This part rides on a printer's carriage, where it holds an optical reader over a film strip and trips the home sensor when the carriage parks. The datum is the carriage's rear face, midway between two M3 threads 10 mm apart. The strip runs 21.9 mm behind it; the reader, 14 x 10 mm, hangs from its top face, 8.5 mm above the datum, by two M2 threads 8 mm apart, 5.1 mm deep. Parked, the home sensor stands 39 mm to the right; its 5 mm slot is centred 9.25 mm above the datum and opens toward the carriage, 15 mm behind the datum. A belt clamp's screw, 4 mm to the left and 10.7 mm back, must stay reachable from above; loads are a few grams at 3 m/s², and 200 are wanted per year.

The reader hangs from a level face and the carriage offers an upright one, so one bend in 1.5 mm steel joins them. The piece is laser-cut and zinc-plated.

The sensor's slot is centred 0.75 mm above the reader's top face, which is the middle of a 1.5 mm sheet lying there. So the home flag needs no bend: it's an arm of the same shelf, 6 mm wide, that runs to 40 mm right of the datum. It ends 1 mm past the sensor's middle when parked, and dips 4.9 mm into the slot.

The shelf is 20 mm wide and reaches 26.4 mm back, 4.5 mm past the line of the strip. Two 2.4 mm holes hold the reader, and a 6 mm M2 screw enters it by 4.5 of its 5.1 mm. A 4.5 mm hole lets a key through to the belt clamp's screw, so the belt can be changed without losing the reader's setting.

CAD program (FreeCAD, mm):

```python
"""Reader bracket."""

import math

import FreeCAD as App
import Part
from FreeCAD import Vector

CLEAR = {2: 2.4, 2.5: 2.9, 3: 3.4, 4: 4.5, 5: 5.5, 6: 6.6}
MGN12H = dict(w=12, h=8, pitch=25, m=3, top=13, gap=3, wide=27, long=45.4, holes=(20, 20), deep=3.5)
MGN15C = dict(w=15, h=10, pitch=40, m=3, top=16, gap=4, wide=32, long=42, holes=(20, 25), deep=4)
FLAG_T = 1.5
CLAMP_SCREWS = [(-10, -5.3), (10, -5.3)]
SPINE_FRONT = 299
SADDLE_BACK = SPINE_FRONT - MGN15C["top"]
Z_SADDLE = (56, 94, 6)
BEAM_BACK, BEAM_T, BEAM_WEB = SADDLE_BACK - Z_SADDLE[2], 20, 5
X_BELT_OUT = 17
STRIP_T = 0.2
STRIP_POST = (10, 19, 6)
X_SENSOR_AT = (49, 29.5)
X_CLAMP_U = 16
BACK_Y = BEAM_BACK - BEAM_T - MGN12H["top"]
READER_U = 10
READER_SCREWS = [(-4, 0), (4, 0)]
READER_BOLTS = [(-5, -10), (5, -10)]
READER_REACH = BEAM_BACK - BEAM_WEB - STRIP_POST[2] - STRIP_T / 2 - BACK_Y
BRACKET_W = 20
UP = Vector(0, 0, 1)
REAR = Vector(0, 1, 0)


def level(spots, z, x=0, y=0):
    """A flat pattern about (x, y), at the height z."""
    return [(x + s[0], y + s[1], z) for s in spots]


def slab(x0, x1, y0, y1, z0, z1):
    return Part.makeBox(x1 - x0, y1 - y0, z1 - z0, Vector(x0, y0, z0))


def drill(shape, spots, d, depth, face=UP):
    """Plain holes into the face that looks that way."""
    for s in spots:
        shape = shape.cut(Part.makeCylinder(d / 2, depth, Vector(*s), -face))
    return shape


def angle_section(reach, drop, t, r):
    """The section of a bent sheet, with the inside radius r."""
    x = -BRACKET_W / 2
    c = r + t
    k = math.sqrt(0.5)

    def at(y, z):
        return Vector(x, y, z)

    def bend(start, radius, end):
        return Part.Arc(start, at(-k * radius + c, k * radius - c), end).toShape()

    return Part.Face(Part.Wire([
        Part.makeLine(at(reach, 0), at(c, 0)),
        bend(at(c, 0), c, at(0, -c)),
        Part.makeLine(at(0, -c), at(0, drop)),
        Part.makeLine(at(0, drop), at(t, drop)),
        Part.makeLine(at(t, drop), at(t, -c)),
        bend(at(t, -c), r, at(c, -t)),
        Part.makeLine(at(c, -t), at(reach, -t)),
        Part.makeLine(at(reach, -t), at(reach, 0)),
    ]))


def angle_bracket(reach, t, bolts):
    """Screwed to the carriage's back at y = 0, with its top at z = 0."""
    sheet = angle_section(reach, bolts[0][1] - 5, t, t).extrude(Vector(BRACKET_W, 0, 0))
    return drill(sheet, [(u, t, v) for u, v in bolts], CLEAR[3], t, REAR)


bracket = angle_bracket(READER_REACH + 4.5, FLAG_T, READER_BOLTS)
flag = slab(0, X_SENSOR_AT[0] + 1 - READER_U, READER_REACH - 8, READER_REACH - 2, -FLAG_T, 0)  # the home sensor's flag
bracket = bracket.fuse(flag).removeSplitter()
bracket = drill(bracket, level(READER_SCREWS, 0, 0, READER_REACH), CLEAR[2], FLAG_T)
bracket = drill(bracket, level(CLAMP_SCREWS[:1], 0, X_CLAMP_U - READER_U, BEAM_BACK - X_BELT_OUT - BACK_Y), CLEAR[4], FLAG_T)  # the key's way to the belt clamp

result = bracket
Part.show(result)
```
